A small ball screw sets the spring preload in our powered knee, and it needs a gear on its lower end. Measured down from the base plate's underside, the screw's 4 mm end stops at 8.5 mm. It has a flat, 1.6 mm from its axis, from 0.5 mm down to the end.

The driving pinion has 18 teeth of module 0.5, is 11.5 mm away, and its teeth lie between 6.5 and 8.5 mm down. Its 7.5 mm hub fills the space above them. The pinion delivers at most 0.15 N m, both ways and slowly. Your gear mustn't rub on the base plate. The gear must come off again for service. Quantity: two a year.

An 11.5 mm centre distance with an 18-tooth pinion leaves 28 teeth. The tooth force is only 0.15 / 0.0045 = 33 N, or roughly 95 MPa on a 2 mm face, so 7075 aluminium is strong enough and light.

The teeth sit at the bottom, level with the pinion's. Above them a hub, 10 mm across and 6 high, fills the rest of the shaft's end and clears the pinion's hub by 2.75 mm. It gives an M2 set screw enough wall, 2.5 mm below the hub's top, where it presses on the flat.

The gear sees 0.23 N m. With the flat 1.6 mm off the axis, the screw holds it and still lets it come off. The bore is 4.02 mm, a sliding fit. The blank is turned, then hobbed.

The model, in CadQuery:

```python
"""Screw gear. The origin lies on the axis under the teeth, 8.5 mm below the base plate's underside; z points up to the plate."""

import math
import cadquery as cq

FINE_MODULE = 0.5
SCREW_TEETH = 28
LEAD_IN = 0.3
SLIP = 0.02  # play of a hub on its shaft
FOOT_BUSH = (4, 8, 4)
FINE_HUB_L = 6
FINE_FACE = 2
FINE_SCREW = 2.5
FINE_BACKLASH = 0.05
SCREW_HUB_D = 10


def sin(angle):
    return math.sin(math.radians(angle))


def cos(angle):
    return math.cos(math.radians(angle))


def polar(radius, angle):
    return radius * cos(angle), radius * sin(angle)


def flank(module, teeth, backlash):
    """Radius and half angle of an involute tooth, 20 degrees, at its foot, middle and tip."""
    pitch = module * teeth / 2
    base = pitch * cos(20)
    involute = lambda r: math.degrees(math.sqrt((r / base) ** 2 - 1) - math.acos(base / r))
    foot, tip = max(base, pitch - module), pitch + module
    half = math.degrees((math.pi * module - backlash) / 4 / pitch) + involute(pitch)
    return [(r, half - involute(r)) for r in (foot, pitch, tip)]


def spur_outline(module, teeth, backlash):
    foot, middle, tip = flank(module, teeth, 2 * backlash)
    root, step = module * (teeth / 2 - 1.25), 360 / teeth
    wheel = cq.Workplane("XY").moveTo(*polar(root, -foot[1]))
    for a in (k * step for k in range(teeth)):
        wheel = (
            wheel.lineTo(*polar(foot[0], a - foot[1]))
            .threePointArc(polar(middle[0], a - middle[1]), polar(tip[0], a - tip[1]))
            .threePointArc(polar(tip[0], a), polar(tip[0], a + tip[1]))
            .threePointArc(polar(middle[0], a + middle[1]), polar(foot[0], a + foot[1]))
            .lineTo(*polar(root, a + foot[1]))
            .threePointArc(polar(root, a + step / 2), polar(root, a + step - foot[1]))
        )
    return wheel.close()


hub_d = SCREW_HUB_D
bore = FOOT_BUSH[0]

length = FINE_FACE + FINE_HUB_L
hub = cq.Workplane("XY").circle(hub_d / 2).extrude(length)
screw_hole = cq.Workplane("YZ", origin=(0, 0, length - FINE_SCREW)).circle(1).extrude(hub_d)

gear = (
    spur_outline(FINE_MODULE, SCREW_TEETH, FINE_BACKLASH)
    .extrude(FINE_FACE)
    .union(hub)
    # A bore with its lead-in.
    .faces(">Z")
    .workplane(origin=(0, 0, length))
    .cskHole(bore + SLIP, bore + SLIP + 2 * LEAD_IN, 90)
    .cut(screw_hole)
)

result = gear
```
